- Upright wall of a robot's stand, joining two flat steel rings that lie 425 mm apart.
- Lower ring: 640 mm bore, 920 mm outside. Upper ring: 520 mm bore, 760 mm outside. All are concentric.
- Datum: top of the lower ring, angles from the x axis.
- An oil drain valve with an M16 × 1.5 thread sits in the wall at −54°, 200 mm up. Its hose comes down the middle of the stand.
- A fitter must get a hand and spanner to that hose, from the side next to the valve.
- Load: 22 kN m tilting, any direction.
- Wet, dusty floor. Quantity 300 a year.

A round wall is equally stiff whichever way the arm leans. It is S235 plate, cut flat by laser with its opening, rolled to 740 mm outside and welded along one seam, for which a 1 mm root gap is left.

The valve thread needs depth: a 10 mm wall gives six turns at 1.5 mm pitch. Strength follows easily. Even across the hand hole, 22 kN m gives only about 7 MPa before notch effects.

The hand hole spans −96° to −64°, about 204 mm wide and 200 mm high, so a hand and a spanner pass together. Its 30 mm corners spare the wall a sharp notch, and its edges are chamfered because forearms rub on them. It ends 10° short of the valve, and the seam lies at 0°, clear of both.

The part in CadQuery (millimetres):

```python
"""Pedestal shell."""

import math
import cadquery as cq

FOOT = 500  # floor to the robot's foot
LEAD = 0.5  # lead-in chamfer, and the break of a cut edge that a hand meets


def polar(radius, angle):
    return radius * math.cos(math.radians(angle)), radius * math.sin(math.radians(angle))


def rim(radius, angle, z):
    return (*polar(radius, angle), z)


UP = (0, 0, 1)
PLATE = 25
PEDESTAL_D, PEDESTAL_WALL, PEDESTAL_SEAM = 740, 10, 1
SHELL_HEIGHT = FOOT - 3 * PLATE
HAND_HOLE_ANGLES, HAND_HOLE_Z, HAND_HOLE_CORNER = (-96, -64), (110, 310), 30  # the way to the oil drain hose
DRAIN_ANGLE, DRAIN_Z = -54, 200  # the valve at the end of that hose
AIR_THREAD = 16


def hand_hole():
    (first, last), (bottom, top) = HAND_HOLE_ANGLES, HAND_HOLE_Z
    return (
        cq.Workplane(cq.Plane((0, 0, 0), rim(1, first, 0), rim(1, first - 90, 0)))
        .moveTo((PEDESTAL_D - PEDESTAL_WALL) / 2, (bottom + top) / 2)
        .rect(PEDESTAL_WALL + 2, top - bottom)
        .revolve(last - first, (0, 0, 0), (0, 1, 0))
        .edges("%LINE and (not |Z)")
        .fillet(HAND_HOLE_CORNER)
    )


DRAIN_SEAT = cq.Plane(rim(PEDESTAL_D / 2, DRAIN_ANGLE, DRAIN_Z), UP, rim(1, DRAIN_ANGLE, 0))

shell = (
    cq.Workplane("XY")
    .circle(PEDESTAL_D / 2)
    .circle(PEDESTAL_D / 2 - PEDESTAL_WALL)
    .extrude(SHELL_HEIGHT)
)
seam = (  # root gap of the seam
    cq.Workplane("XY")
    .moveTo(PEDESTAL_D / 2, 0)
    .rect(4 * PEDESTAL_WALL, PEDESTAL_SEAM)
    .extrude(SHELL_HEIGHT)
)
shell = shell.cut(seam).cut(hand_hole())

skins = sorted(shell.faces().vals(), key=lambda face: face.Area())[-2:]
shell = shell.newObject([edge for skin in skins for edge in skin.innerWires()[0].Edges()]).chamfer(LEAD)

drain = (
    cq.Workplane(DRAIN_SEAT)
    .workplane(offset=1)
    .circle(AIR_THREAD / 2)
    .extrude(-(PEDESTAL_WALL + 2))
)

result = shell.cut(drain)
```
